A small case under a drone holds a motor and a circuit board, and its lid must keep out rain, spray and rinsing water. Please design the seal.

The lid has a groove 1 mm deep. Its outer edge is the outline of two crossed rectangles with one centre, 54.3 x 63.3 mm and 41.3 x 76.3 mm. Its inner edge is the same for 45.7 x 54.7 mm and 32.7 x 67.7 mm. All corners have a 3.1 mm radius. The case's wall, 2 mm thick along its straight sides, meets the outer half of the groove.

Four M2.5 screws in the corners, outside the groove, pull the lid down until it seats on the case. Both parts are plastic, so the seal must not bow the lid between the screws. The lid comes off for repairs. 400 a year.

With screws only at the corners and a plastic lid, the seal has to be soft, or the lid lifts between them. Closed-cell foam squeezes with little force and follows small errors in the milled faces.

It is a flat ring, cut from 1.5 mm sheet on a steel-rule die. The lid stops on the case, so the foam always ends at the groove's depth of 1 mm. That squeezes it by a third, whatever the screws' torque.

The ring follows the crossed outline and so passes inside all four screws, whose holes then need no seals. It is 4 mm wide along the straight sides, with 0.15 mm of play to each edge of the groove, so it drops in without stretching. The outer 2 mm press on the case's wall and do the sealing. The inner 2 mm hang over the room and make the ring wide enough to handle.

CAD program (CadQuery, mm):

```python
"""Release gasket. The crossed rectangles have their centre at x = -11, y = 0."""

import cadquery as cq

BLEND = 3.1
GASKET_T = 1.5
CASE_X = -11
CASE_L = 54
CASE_W = 76
CASE_WALL = 2
CASE_CORNER = 8.5


def case_room(grow):
    """The dry room between the four corner bolts, grown by so much all round."""
    plan = cq.Workplane("XY", origin=(CASE_X, 0, 0))
    along = plan.rect(
        CASE_L - 2 * (CASE_WALL - grow), CASE_W - 2 * (CASE_CORNER - grow)
    ).extrude(GASKET_T)
    across = cq.Workplane("XY", origin=(CASE_X, 0, 0)).rect(
        CASE_L - 2 * (CASE_CORNER - grow), CASE_W - 2 * (CASE_WALL - grow)
    ).extrude(GASKET_T)
    return along.union(across).edges("|Z").fillet(BLEND)


def gasket_ring(play):
    return case_room(CASE_WALL + play).cut(case_room(-CASE_WALL - play))


result = gasket_ring(0)
```
